A wide cupboard case needs closing at the back, and its open box has little else to stop it leaning sideways.

Heights are from the case's underside, widths from its middle:
- The case is 949 mm high. Its two 18 mm ends are rebated at the back, 6 mm deep and 12 mm wide, leaving 1,384 mm between the rebates' shoulders.
- The rear edges of three level panels, each 18 mm thick, lie flush with the rebates' floors, centred at 65, 767 and 940 mm.
- An 18 mm upright partition stands in the middle, from 68 to 764 mm.
- The back goes in from behind once the cabinet's top and base are on. The top's underside and the base's corner blocks are 949 mm apart there, and both reach the case's rear face.
- A 300 N sideways shove at the case's top must not rack it.
- The inside shows when the doors are open.
- Nothing may stand out behind the case.
- Keep it light; the cabinet is carried upstairs.

One stiff sheet fastened all round stops the racking without any braces. Veneered plywood 6 mm thick fills the rebates exactly, and at 1,383 x 948 mm it comes whole from a standard 1,220 x 2,440 mm sheet. That leaves 0.5 mm at each side for dropping it in. Solid boards would swell and shrink across this width.

The sheet needs room in height too: at the full 949 mm it would have to go into an opening of 949 mm, and could jam between the top and the corner blocks. So it is 948 mm high, which leaves 0.5 mm at both the upper and the lower edge. The holes keep their heights from the case's underside.

Twenty-one screws hold it. Four go into each level panel, and three each into the two ends and the partition, at 240, 415 and 590 mm. The shove puts 300 / 4 = 75 N on each screw of a level row. The couple on the ends is 300 x 949 / 1,383 = 206 N, or 69 N on each of three screws.

The holes are 3.4 mm with 6 mm countersinks, so the heads stay flush. The router cuts outline and holes in one setting, which also keeps the screws on the middle of the panels' edges and of the rebates.

The part in CadQuery (millimetres):

```python
"""Buffet back."""

import cadquery as cq

PLY, THIN = 18, 6  # veneered plywood: case panels; backs and drawer bottoms
REBATE = 12
ROOM = 0.5  # at each end of what drops into a finished opening
SMALL_CLEAR = 3.4
SMALL_HEAD = 6
WIDTH = 1396
BOTTOM_RAIL_H, DOORWAY_H, MID_RAIL_H, DRAWERWAY_H, TOP_RAIL_H = 74, 684, 32, 129, 30
DECK_Z = BOTTOM_RAIL_H + DOORWAY_H
FLOOR_Z = BOTTOM_RAIL_H - PLY
CASE_H = DECK_Z + MID_RAIL_H + DRAWERWAY_H + TOP_RAIL_H
INNER_W = WIDTH - 2 * PLY
BACK_SCREWS_X, BACK_EDGE_Z = (-600, -240, 240, 600), (240, 415, 590)  # along the level panels, and up the ends and partition
BACK_SCREWS_Z = [z + PLY / 2 for z in (FLOOR_Z, DECK_Z, CASE_H - PLY)]
BACK_SCREWS = [(x, z) for z in BACK_SCREWS_Z for x in BACK_SCREWS_X] + [(k * (INNER_W + REBATE) / 2, z) for z in BACK_EDGE_Z for k in (-1, 0, 1)]

width = WIDTH
height = CASE_H
screws = BACK_SCREWS

panel = (
    cq.Workplane("XY", origin=(0, -THIN, ROOM))
    .box(width - 2 * (PLY - REBATE + ROOM), THIN, height - 2 * ROOM, centered=(True, False, False))
    .copyWorkplane(cq.Workplane("ZX"))
    .pushPoints([(z, x) for x, z in screws])
    .cskHole(SMALL_CLEAR, SMALL_HEAD, 90, THIN)
)

result = panel
```
